Four of these carry an engraver's table along two 10 mm rods. Each holds one ball bush, 19 mm outside and 29 mm long.

Measure from the rod's axis. The table's underside is 22 mm above it. The cross members of the frame, which the block's end overlaps at the end of travel, are 20 mm below it. M6 screws with 12 mm washers go up into a table slot that runs across the rod.

The block's outer end is the travel stop. At the front of the table it must stand 18 mm beyond the slot's centre line, and at the rear 6 mm. I want one part for all four places.

A push at the table's corner puts up to 60 N on one block, up or down. Expect dust. We need 12,000 a year.

One part for front and rear means two pairs of screw holes, 18 mm and 6 mm from the outer end. The unused pair costs nothing in a moulding, and 12,000 a year justifies the tool. The material is ABS.

The block is 30 mm long: the 29 mm bush and a 1 mm lip at the outer end, which stops it. Moulded draft would grip the bush at one end only, so the seat is bored afterwards to 18.92 mm, a press fit of 0.08. The wall round the bush is 2.5 mm at its thinnest.

The body is 28 mm wide and reaches 13 mm below the axis, 7 mm clear of the cross members. A 4 mm flange, 54 mm wide, lies against the table. Its holes are 41 mm apart, which puts the washers beside the body. Between bush and table the block is cored into two pockets with a 2 mm rib, open to the table's face where nobody sees them.

The model, in build123d:

```python
"""Table block. The rod's axis is the z axis, and the table lies toward +y. The outer end is z = 0; the bush goes in from the other end and stops on a lip."""

import math
from collections import namedtuple
from build123d import *

PROFILE = 20
RAIL_L = 330
GANTRY_SETBACK = 45  # from the uprights to the rails' rear ends
GANTRY_Y = RAIL_L / 2 - GANTRY_SETBACK - PROFILE / 2
GANTRY_FRONT = GANTRY_Y - PROFILE / 2
M6_CLEAR = 6.6
LEAD_IN = 0.5
PRESS = 0.08  # by which a bored or reamed seat in plastic is smaller than its bush or bearing
WALL = 2.5
RIB = 2
DRAFT = 1
CORE_DRAFT = 0.6  # of the pockets and the screw holes
ROOT = 1  # radius at a pocket's floor
POCKET_CORNER = 1.5
SUPPORT_CENTRE = 20
BUSH_D, BUSH_L = 19, 29
X_AXIS_Y = GANTRY_FRONT - SUPPORT_CENTRE
Z_AHEAD = 31  # Z screw ahead of the X screw
SPINDLE_AHEAD = 43  # spindle ahead of the Z screw
SPINDLE_Y = X_AXIS_Y - Z_AHEAD - SPINDLE_AHEAD  # the middle of the table's stroke
TABLE_PITCH = 45
BLOCK_CENTRE = 22  # from the table's underside to the rods
BLOCK_W = 28
BLOCK_BELOW = 13
BLOCK_CHAMFER = 8
BLOCK_LIP = 1
BLOCK_L = BUSH_L + BLOCK_LIP
BLOCK_FLANGE_W = 54
BLOCK_FLANGE_T = 4
BLOCK_HOLES = 41
BLOCK_REACH = 57  # from the middle between the blocks to their outer ends
BLOCK_HOLES_AT = {e: BLOCK_REACH - TABLE_PITCH - e * SPINDLE_Y for e in (-1, 1)}  # from that end: one pair for a front block, one for a rear block
BLOCK_FLOOR = 7.5  # of the pockets beside the bush, above the rod
LOW = (Align.CENTER, Align.CENTER, Align.MIN)
HIGH = (Align.CENTER, Align.CENTER, Align.MAX)
X = Vector(1, 0, 0)
Y = Vector(0, 1, 0)
SIDES = (-1, 1)
Seat = namedtuple("Seat", "mouth d depth")  # a bore that is cut to size after moulding


def bore(mouth, d, depth, lead_in=LEAD_IN):
    """A flat-bottomed hole under the plane mouth, with a lead-in."""
    with Locations(mouth):
        Cylinder(d / 2, depth, align=HIGH, mode=Mode.SUBTRACT)
        if lead_in:
            Cone(d / 2, d / 2 + lead_in, lead_in, align=HIGH, mode=Mode.SUBTRACT)


def both_sides(half):
    return [*half, *[(-u, v) for u, v in reversed(half)]]


def lean(height, degrees=CORE_DRAFT):
    """How far a drafted face moves aside over its height."""
    return height * math.tan(math.radians(degrees))


def cored(mouths, depth, root=ROOT):
    """The rooms that drafted cores leave above the sketch mouths, with rounded floors."""
    rooms = []
    for mouth in mouths.faces():
        way = Axis(mouth.center(), mouth.normal_at())
        with BuildPart() as room:
            extrude(mouth, amount=depth)
            draft(room.faces().filter_by(way, reverse=True), Plane(way.position, z_dir=way.direction), CORE_DRAFT)
            if root:
                fillet(room.faces().filter_by(way).sort_by(way)[-1].edges(), root)
        rooms.append(room.solid())
    return Part(rooms)


def cored_bore(floor, d, depth):
    """A drafted round room above the plane floor, where it is d across."""
    with Locations(floor):
        Cone(d / 2, d / 2 + lean(depth), depth, align=LOW, mode=Mode.SUBTRACT)


def block_section(below, corner):
    """Drafted from the table's face, at the top."""
    top, side, flange = BLOCK_CENTRE, BLOCK_W / 2, BLOCK_CENTRE - BLOCK_FLANGE_T
    with BuildSketch() as section:
        Polygon(*both_sides([(side - corner, -below), (side - lean(below - corner, DRAFT), corner - below), (side + lean(flange, DRAFT), flange),
                             (BLOCK_FLANGE_W / 2 - lean(BLOCK_FLANGE_T, DRAFT), flange), (BLOCK_FLANGE_W / 2, top)]), align=None)
        fillet(section.vertices().filter_by(lambda v: v.Y < 0), 5)
        fillet(section.vertices().filter_by(lambda v: v.Y > 0 and abs(v.X) < BLOCK_HOLES / 2), ROOT / 2)
    return section.sketch


def block_pockets(length, floor):
    """Two rooms under the table's face, with a rib between them."""
    cell = (length - 2 * WALL - RIB) / 2
    with BuildSketch(Plane((0, BLOCK_CENTRE, length / 2), x_dir=X, z_dir=-Y)) as mouths:
        with GridLocations(0, cell + RIB, 1, 2):
            RectangleRounded(BLOCK_W - 2 * WALL, cell, POCKET_CORNER)
    return cored(mouths.sketch, BLOCK_CENTRE - floor)


def flange_holes(z):
    for side in SIDES:
        cored_bore(Plane((side * BLOCK_HOLES / 2, BLOCK_CENTRE - BLOCK_FLANGE_T, z), z_dir=Y), M6_CLEAR, BLOCK_FLANGE_T)


BLOCK_SEAT = Seat(Plane.XY.offset(BLOCK_L), BUSH_D - PRESS, BUSH_L)


def table_block_body():
    with BuildPart() as block:
        extrude(block_section(BLOCK_BELOW, BLOCK_CHAMFER), amount=BLOCK_L)
        add(block_pockets(BLOCK_L, BLOCK_FLOOR), mode=Mode.SUBTRACT)
        Cylinder(BUSH_D / 2 + WALL, BLOCK_L, align=LOW)
        Hole(BUSH_D / 2 - 1)
        for z in BLOCK_HOLES_AT.values():
            flange_holes(z)
    return block.part


with BuildPart() as block:
    add(table_block_body())
    bore(*BLOCK_SEAT)

result = block.part
```
